- Back face of a bonded solar panel that stands upright on a lunar lander.
- Datum: the panel's centre.
- In front of it: a 13.08 mm core of vented aluminium honeycomb, whose air escapes at the panel's edges, then a 0.46 mm front sheet of 5052 aluminium. The front sheet's folded edges enclose an opening of 1,129 × 729 mm, in which this part lies.
- Two insulated leads pass through in 4 mm holes, 553.5 mm left and right of the datum and 275 mm below it.
- Two mounting ribs and a terminal box are bonded to its back.
- The panel without ribs weighs 4 kg. Its lower edge hangs about 250 mm below the lower rib, at up to 7 g.
- Strong sun, deep cold and vacuum. Four a year.

A sandwich stays flat in heat only if its two faces match, so this one repeats the front sheet: 5052-H32, 0.46 mm thick. It is laser-cut flat, with both lead holes in the same pass.

The core does the work. Two faces 13.54 mm apart are 70,000 × 0.46 × 13.54² / 2 = 2.95 million N mm² per mm stiff. The same metal as one 0.92 mm sheet would reach about 4,500, some 650 times less.

Stress is no concern. At 7 g the hanging edge bends the panel by about 10 N mm per mm of width, which puts 10 / (0.46 × 13.54) = 1.6 MPa into the skin.

The sheet measures 1,128.1 × 728.1 mm with 2 mm corners. That leaves 0.5 mm all round inside the folded edges, so it drops in without riding up on them while the adhesive cures.

CAD program (CadQuery, mm):

```python
"""Panel skin."""

import cadquery as cq

PANEL_W = 1130
PANEL_H = 730
PAN_T = 0.46
BAND_L = 1104
BUS_W = 5
BUS_HOLE_Y = -275
BUS_HOLE_D = 4
BUS_X = (BAND_L + BUS_W) / 2
BUS_HOLES = [(s * (BUS_X - 1), BUS_HOLE_Y) for s in (1, -1)]
inset = PAN_T + 0.5
thickness = PAN_T

layer = (
    cq.Workplane("XY")
    .rect(PANEL_W - 2 * inset, PANEL_H - 2 * inset)
    .extrude(thickness)
    .edges("|Z")
    .fillet(2)
    .faces(">Z")
    .workplane(origin=(0, 0, 0))
    .pushPoints(BUS_HOLES)
    .hole(BUS_HOLE_D)
)

result = layer
```
